Our glass lifter has nine plain pins of 20 or 25 mm, and one short 20 mm pin that is capped at one end only. Please design one end cap for all of them: 19 a machine, 3,800 a year.

Each pin is tapped M8 in its end face, and stands about 0.5 mm proud of the plates that carry it. The holes in those plates are up to 25.5 mm. The cap keeps the pin from wandering out sideways. The heaviest loaded pin takes 32 kN across it, so allow a tenth of that, about 3 kN, as a push along the pin.

Hoses and vacuum tubes rub past many of these places, so nothing may catch them. The caps are outdoors all year and come off whenever a pin is drawn.

A disc with one central screw does the job, and one size for both pins saves mix-ups. It is turned from C45 bar and zinc plated.

The diameter is 32 mm, so it laps the largest hole by 3.2 mm all round. That ring measures 293 mm², and 3 kN on it is 10 MPa. As the pin stands proud, the screw clamps the cap to the pin and does not pinch the plates.

For the hoses' sake the screw is countersunk. Its head needs a seat 18.1 mm wide and 4.6 mm deep. At 6.5 mm thickness, 1.9 mm of the plain 9 mm hole stays below the seat, so the head draws on the cone and not on the pin. The outer edge is bevelled by 1.5 mm, again so that a tube slides over it. With a single turned profile, the lathe finishes the piece from the bar.

CAD program (CadQuery, mm):

```python
"""Small cap."""

import cadquery as cq

CLEAR = {3: 3.4, 5: 5.5, 6: 6.6, 8: 9, 10: 11, 12: 13.5, 16: 17.5, 20: 22}
SMALL_CAP = (32, 6.5, 8)


def cap(diameter, thickness, screw):
    head = 2.24 * screw  # seat for ISO 10642
    return (
        cq.Workplane("XY")
        .circle(diameter / 2)
        .extrude(thickness)
        .faces(">Z")
        .edges()
        .chamfer(1.5)
        .faces(">Z")
        .workplane()
        .cskHole(CLEAR[screw], head + 0.2, 90)
    )


result = cap(*SMALL_CAP)
```
